- Seals a round cable where it leaves a motor's encoder housing. The housing is sprayed and must reach IP55; oil mist is likely.
- Cable: 7 mm across, smooth jacket, passing straight through.
- Housing: a round room on the cable's axis, 11.5 mm across and 7.8 mm deep, closed at both ends by walls with 7.4 mm holes.
- It is set round the cable on one end wall, and the rest of the room is then pushed down over it.
- No pull from the cable reaches it.
- Needed: 20,000 a year.

Water can creep along the cable or along the housing's wall, so one ring has to press on both. I make it larger than its room outside and smaller than the cable inside: 12 mm and 6.5 mm when free. Its wall of 2.75 mm is then squeezed into 2.25 mm, or 18%, enough to seal without a gland nut.

Rubber keeps its volume, so it needs somewhere to go. At 5 mm long it fills about 80% of the room and can grow lengthwise. A ring as long as the room would have to force itself out through the cable holes.

NBR stands the oil mist, and it is pressed in a simple two-part mould. The four edges have 0.4 mm chamfers, which help the ring into the bore and the cable into the ring; the mould parts at the edge of one of them.

The part in FreeCAD (millimetres):

```python
"""Cable grommet. Drawn at its free size; the outlet's bore squeezes it onto the cable."""

import FreeCAD as App
import Part
from FreeCAD import Vector

LEAD_IN = 0.4
CABLE_D = 7
GROMMET_D, GROMMET_L, GROMMET_GRIP = 11.5, 5, 0.5  # squeezed 18% across, and its room under 80% full
bore = CABLE_D - GROMMET_GRIP
outside = GROMMET_D + GROMMET_GRIP
length = GROMMET_L
c = LEAD_IN

p = Part.makeCylinder(outside / 2, length).cut(Part.makeCylinder(bore / 2, length))
p = p.makeChamfer(c, [e for e in p.Edges if isinstance(e.Curve, Part.Circle)])

result = p
Part.show(result)
```
